Design the body that holds a frameless motor on the inside of a robot's hull wall. Distances run inward from the wall's inner face.

- Wall: 10 mm thick, with a 24 mm locating bore.
- Front bearing: 20 x 32 x 7 mm, from 3 to 10 mm; inner ring 23.8 mm across.
- Stator: 70 mm across, bonded in, its stack from 16.5 to 26.5 mm. The windings reach 5 mm further each way, at up to 66 mm across.
- Air gap to the rotor: 0.6 mm.
- End plate: seats at 36 mm, with a 70 mm spigot 1.5 mm long. It carries the rear bearing.
- Four M4 screws on an 84 mm circle pull the end plate to the wall.
- The shaft goes in from the inside, with its 19 mm pinion first.
- Loads: 2.1 N m peak torque; about 440 N on the front bearing.
- Dry, inside a closed hull that must carry the heat away.
- Ten a year.

A 0.6 mm air gap leaves little room for eccentricity. The bearing seat, stator bore and spigot bore are therefore all turned from the open end in one clamping. Everything is round, so the part is turned complete from 6061 bar, which also leads the stator's heat into the wall.

- **Outside:** 76 mm. That leaves a 3 mm wall round the stator and 2 mm to the clamping screws, which pass outside. The housing needs no screw holes of its own.
- **Stator bore:** 70.05 mm, ending on a 1.2 mm step at 16.5 mm that sets the stack's place. Below it, 67.65 mm clears the windings.
- **Floor:** 10 mm thick, to take the full 7 mm bearing seat. A shallow recess behind the seat keeps the inner ring free.
- **Front:** a pilot 4 mm long centres the motor in the wall. Its 21 mm hole lets the pinion through.

CAD program (build123d, mm):

```python
"""Motor housing."""

import math
from build123d import *

PILOT_PLAY = 0.04
EDGE = 0.5  # lead-in chamfer
BEARINGS = {6900: (10, 22, 6, 13.8), 6801: (12, 21, 5, 14.9), 6804: (20, 32, 7, 23.8), 6805: (25, 37, 7, 28.8)}  # bore, outside, width, inner ring
MOTOR_D, MOTOR_L, MOTOR_PILOT_D, MOTOR_PILOT, MOTOR_FRONT, MOTOR_SEAT_Z = 76, 36, 24, 4, 10, 3
STATOR_D = 70
STACK_Z = 16.5


def polar(r, angle, at=(0, 0)):
    return (at[0] + r * math.cos(math.radians(angle)), at[1] + r * math.sin(math.radians(angle)))


def heading(a, b):
    return math.degrees(math.atan2(b[1] - a[1], b[0] - a[0]))


def eased(profile):
    """The (r, z) points of a turned profile; a third number chamfers that corner."""
    points = []
    for before, p, after in zip(profile[-1:] + profile[:-1], profile, profile[1:] + profile[:1]):
        points += [polar(p[2], heading(p, q), p) for q in (before, after)] if len(p) > 2 else [p]
    return points


def half_section(profile):
    with BuildSketch(Plane.XZ) as section:
        Polygon(*eased(profile), align=None)
    return section.sketch


def motor_housing_profile():
    seat, r = BEARINGS[6804][1] / 2, MOTOR_D / 2
    pilot, stator = (MOTOR_PILOT_D - PILOT_PLAY) / 2, STATOR_D / 2 + 0.025
    return [(10.5, -MOTOR_PILOT), (pilot, -MOTOR_PILOT, 0.3), (pilot, 0), (r, 0, EDGE), (r, MOTOR_L, EDGE), (stator, MOTOR_L, EDGE), (stator, STACK_Z), (stator - 1.2, STACK_Z),
            (stator - 1.2, MOTOR_FRONT), (seat, MOTOR_FRONT, EDGE), (seat, MOTOR_SEAT_Z), (14.5, MOTOR_SEAT_Z), (14.5, MOTOR_SEAT_Z - 0.7), (10.5, MOTOR_SEAT_Z - 0.7)]


with BuildPart() as housing:
    revolve(half_section(motor_housing_profile()), Axis.Z)

result = housing.part
```
